We need a door for the rear end of a toy aircraft's battery bay, opened by thumb many times a week.

Take the hinge axis as datum. The bay's mouth is 27 mm wide outside and runs from 0.8 to 12.7 mm above it, where the flat belly begins. The hinge lug on the body is 8 mm wide, centred, with a 2.8 mm barrel. A 1 mm steel pin, 19 mm long, is fixed in it and has a 1.6 x 0.4 mm head at its left end.

The battery's rear end lies 0.65 mm ahead of the axis and has to be kept there against a foam pad. In a fall it pushes back with 18 N. Its two 1.4 mm wires leave 10 mm right of centre and 7.2 mm up.

A sprung hook on the belly, 10 mm wide, hangs down to 11.7 mm above the axis, with its holding face 2.2 mm behind it. The door must swing clear below the battery's path, which begins 1.5 mm above the axis. Quantity: 100,000 a year.

The hook needs something to drop behind, so the door's top edge carries a lip 12 mm wide that reaches 1.5 mm aft. The hook overlaps it by 0.8 mm. In a fall the lip and the hinge share the battery's 18 N.

The door is a 1.3 mm plate of injection-moulded polypropylene, 27.2 mm wide, whose inner face bears on the battery's end. Two barrels, each 6 mm long, stand beside the lug with 0.2 mm of play and turn on the pin in 1.2 mm holes. The left one has a 1.8 mm well, so the pin's head lies sunk in plastic and can't touch the battery.

The upper right corner is cut away from 7 mm off centre and 4.2 mm above the axis. The notch is open at the top, so the door shuts over the wires without threading them. The mould parts through the hinge axis, and one slide forms both holes.

The part in CadQuery (millimetres):

```python
"""Battery door. The hook in the belly drops behind its lip, and the cell's lead leaves through its notch. Open, it swings down and round until the lip meets the floor of the bay.
The hinge axis, the brief's datum, runs along x at y = 37.2, z = 46.3; +x is the aircraft's left, +y aft and +z up."""

import cadquery as cq

BELLY = 59
PLAY = 0.2                      # across the hinge pin in its hole, and its head in the well
BAY_HALF = 13.4
DOOR_T = 1.3
DOOR_TOP = BELLY - 0.2
DOOR_LIP = 1.5
DOOR_NOTCH = (-7, 50.5)                                 # inner lower corner of the way for the cell's lead
HINGE_Y, HINGE_Z, KNUCKLE_D, LUG_HALF, HINGE_PIN = 37.2, 46.3, 2.8, 4, (1, 19)
PIN_HEAD, DOOR_HINGE = (1.6, 0.4), 10.2                 # the head lies sunk in the door's knuckle, away from the cell
HOOK_HALF = 5


def hinge_bore(d, half):
    return cq.Workplane("YZ", origin=(0, HINGE_Y, HINGE_Z)).circle(d / 2).extrude(half, both=True)


def knuckle_hole(reach):
    """The door's hole for the hinge pin, with the well for its head drawn out to this x."""
    well = (
        cq.Workplane("YZ", origin=(HINGE_PIN[1] / 2, HINGE_Y, HINGE_Z))
        .circle((PIN_HEAD[0] + PLAY) / 2)
        .extrude(reach - HINGE_PIN[1] / 2)
    )
    return hinge_bore(HINGE_PIN[0] + PLAY, DOOR_HINGE + 1).union(well)


back, knuckle = HINGE_Y + DOOR_T / 2, DOOR_HINGE - LUG_HALF - 0.2
plane = cq.Workplane("XZ", origin=(0, back, 0))

height = DOOR_TOP - HINGE_Z - 1.1
panel = (
    plane.center(0, DOOR_TOP - height / 2)
    .rect(2 * BAY_HALF + 0.4, height)
    .extrude(DOOR_T)
    .edges("|Y")
    .fillet(0.8)
)
hinge_strip = plane.center(0, HINGE_Z + 2).rect(2 * DOOR_HINGE, 4).extrude(DOOR_T)
lug_gap = plane.center(0, HINGE_Z).rect(2 * LUG_HALF + 0.4, KNUCKLE_D + 3.4).extrude(DOOR_T)
notch = (
    plane.center(DOOR_NOTCH[0] - BAY_HALF / 2, DOOR_NOTCH[1] + BAY_HALF / 2)
    .rect(BAY_HALF, BAY_HALF)
    .extrude(DOOR_T)
    .edges("|Y")
    .fillet(2)
)
lip = (
    cq.Workplane("YZ")
    .polyline([(back, DOOR_TOP), (back, DOOR_TOP - 1.6), (back + DOOR_LIP, DOOR_TOP - 1), (back + DOOR_LIP, DOOR_TOP)])
    .close()
    .extrude(HOOK_HALF + 1, both=True)
)

door = panel.union(hinge_strip).cut(lug_gap).cut(notch)
for x in (LUG_HALF + 0.2 + knuckle / 2, -LUG_HALF - 0.2 - knuckle / 2):
    door = door.union(hinge_bore(KNUCKLE_D, knuckle / 2).translate((x, 0, 0)))
door = door.cut(knuckle_hole(BAY_HALF)).union(lip)

result = door
```
